- Houses the power electronics of an ultrasonic sink, in the dry half of its cabinet.
- Datum: centre of the case's underside, on the cabinet floor; y toward the rear.
- Room: 460 mm wide, 500 deep, 170 high. It must slide out forward.
- Four tongues, 22 mm wide and 1.2 thick, point inward from front and rear at x = ±150, undersides 13 mm up. They must hold it down.
- Contents, about 3 kg: three boards 110 x 240 mm on 10 mm standoffs, tallest part 62 mm up; a 120 mm fan, holes 105 mm apart, blowing down through a 105 mm square opening at (0, 135); a rectifier that sheds 13 W into the sheet; an earth stud.
- Heat: 90 W in all.
- Two cable bundles leave at the front through 25 mm grommets.
- A lid laps the sides, with M4 screws at y = ±150.
- No finger access. 1,000 a year.

Air should enter at one end, pass every board and leave through the fan, so the case is a long open pan with the boards in front and the fan behind. It measures 390 x 420 x 138 mm, which leaves height above the boards for wiring.

The place is dry, so 1 mm galvanised steel serves. It costs less than stainless and conducts the rectifier's heat better. With this many slots and holes, I have it turret punched and then folded.

The front wall has three fields of 15 slots, one in line with each board. Under the fan are 27 more, about 4,650 mm² open. Carrying off 90 W at 10 K rise takes 7.5 L/s, or 1.6 m/s there. All slots are 30 x 6 mm, too narrow for fingers.

The same tool cuts four slots whose lower edges are 13 mm up. The tongues enter them and hold the case down, so it needs no screws of its own to the floor. Standoffs, studs and lid nuts press into plain round holes.

The model, in CadQuery:

```python
"""Generator case."""

import cadquery as cq

SKIN_T = 1
CASE = (390, 420, 138)
LID_SCREW_Y = 150
LID_SCREW_Z = 126
CLIP_X = 150
CLIP_H = 13
VENT = (30, 6)
FAN_SCREWS = 105
FAN_AT = (0, 135)
GROMMET_D, GROMMET_Z, GROMMET_XS = 25, 108, {"mains": -165, "output": -70}
BRIDGE_AT = (130, 135)
CASE_EARTH = (-130, 135)
BOARD_XS = (-120, 0, 120)
BOARD_Y = -65
BOARD_HOLES = [(x, y) for x in (-113, 0, 113) for y in (-48, 48)]
CLINCH = {4: (5.4, 7.9, 2), 5: (6.4, 8.7, 2), 6: (8.7, 11, 4)}  # thread: hole, body, height


def channel(plane, width, height, t, length):
    """U section, open upward."""
    w = width / 2
    return (
        cq.Workplane(plane)
        .moveTo(-w, height)
        .lineTo(-w, 2 * t)
        .tangentArcPoint((-w + 2 * t, 0), relative=False)
        .lineTo(w - 2 * t, 0)
        .tangentArcPoint((w, 2 * t), relative=False)
        .lineTo(w, height)
        .lineTo(w - t, height)
        .lineTo(w - t, 2 * t)
        .tangentArcPoint((w - 2 * t, t), relative=False)
        .lineTo(-w + 2 * t, t)
        .tangentArcPoint((-w + t, 2 * t), relative=False)
        .lineTo(-w + t, height)
        .close()
        .extrude(length / 2, both=True)
    )


def pan(x, y, height, t):
    """Floor with four walls and open corners."""
    return channel("XZ", x, height, t, y - 4 * t).union(channel("YZ", y, height, t, x - 4 * t))


def holes(plane, centres, d, reach=3):
    """Cutter for round holes through the sheet that lies on the plane."""
    return cq.Workplane(plane).pushPoints(centres).circle(d / 2).extrude(reach, both=True)


def vents(plane, centre, columns, rows):
    """Cutter for a field of slots that keep fingers out."""
    return (
        cq.Workplane(plane)
        .center(*centre)
        .rarray(VENT[0] + 4, VENT[1] + 4, columns, rows)
        .slot2D(*VENT)
        .extrude(2, both=True)
    )


def across(y):
    """Plane with coordinates x, z at this y."""
    return cq.Plane.XZ(origin=(0, y, 0))


FAN_STUDS = [(FAN_AT[0] + a * FAN_SCREWS / 2, FAN_AT[1] + b * FAN_SCREWS / 2) for a in (-1, 1) for b in (-1, 1)]
STANDOFFS = [(x + v, BOARD_Y - u) for x in BOARD_XS for u, v in BOARD_HOLES]
LID_SCREWS = [(s * LID_SCREW_Y, LID_SCREW_Z) for s in (-1, 1)]

x, y, height = CASE
front, rear = across(-y / 2), across(y / 2)
case = pan(x, y, height, SKIN_T)
for u in BOARD_XS:
    case = case.cut(vents(front, (u, 48), 3, 5))
case = case.cut(vents("XY", FAN_AT, 3, 9))
for wall in (front, rear):
    for s in (-1, 1):
        case = case.cut(vents(wall, (s * CLIP_X, CLIP_H + VENT[1] / 2), 1, 1))
case = case.cut(holes(front, [(u, GROMMET_Z) for u in GROMMET_XS.values()], GROMMET_D))
for centres, d in ((STANDOFFS, 4.2), (FAN_STUDS, 4), ([CASE_EARTH, BRIDGE_AT], 5)):
    case = case.cut(holes("XY", centres, d))
case = case.cut(holes("YZ", LID_SCREWS, CLINCH[4][0], x))

result = case
```
